Please design the push key for a laboratory pump's panel; there are four to a pump, so 6,000 a year.

Measure depth from the outer face of the panel sheet. The sheet is 1.5 mm thick with 13.4 mm holes at 16.5 mm pitch, and a 0.5 mm film lies on top of it. Behind the sheet is 2 mm of soft foam with a 12 mm hole that wipes the key's side. On the key's axis stands a tactile switch: its 3.5 mm plunger ends 5 mm deep, moves 0.3 mm and returns with 2.6 N. The switch body, 6 mm square, begins 6.5 mm deep.

The key is pressed with wet gloves and wiped with detergent and alcohol. It must not fall out of the panel, and nothing but the switch may carry it.

The key is a hollow ABS cap, moulded, with walls of about 1.2 mm. It is 13 mm across, which leaves 0.2 mm a side in the panel, and stands 1.5 mm above the sheet. That is 1 mm above the film, and still 0.7 mm when pressed.

A 2.4 mm stem reaches down inside to the plunger, 5 mm deep, and is the key's only support. The 15 mm brim is wider than the panel hole, so the key can't come out. It sits 0.4 mm behind the foam and doesn't rub there. Neighbouring brims are 1.5 mm apart.

Outside, bore and stem have 0.6° of draft, and the top edge is rounded 0.6 mm for the finger.

The part in CadQuery (millimetres):

```python
"""Key. A hollow cap; its stem stands on the switch, which returns it, and its brim keeps it in the panel."""

import math

import cadquery as cq

SHEET = 1.5
KEY_D = 13
KEY_PROUD = 1.5
KEY_DEEP = 10
SWITCH_H = 5
KEY_GASKET_T = 2
KEY_BRIM, KEY_SEAT = (15, 1.2), -SHEET - KEY_GASKET_T - 0.4  # the brim stays clear of the foam
DRAFT = 0.6


def post(d, start, end):
    """A drafted round boss or core pin, d across at start."""
    height = abs(end - start)
    end_r = d / 2 - height * math.tan(math.radians(DRAFT))
    cone = cq.Solid.makeCone(
        d / 2, end_r, height, cq.Vector(0, 0, start), cq.Vector(0, 0, end - start)
    )
    return cq.Workplane(obj=cone)


skin = 1.2
key = (
    post(KEY_D, KEY_SEAT, KEY_PROUD)
    .edges(">Z").fillet(0.6)
    .union(post(KEY_BRIM[0], KEY_SEAT - KEY_BRIM[1], KEY_SEAT))
    .cut(post(KEY_D - 2 * skin, KEY_SEAT - KEY_BRIM[1], KEY_PROUD - skin))
    .union(post(2.4, KEY_PROUD - skin, SWITCH_H - KEY_DEEP))
)

result = key
```
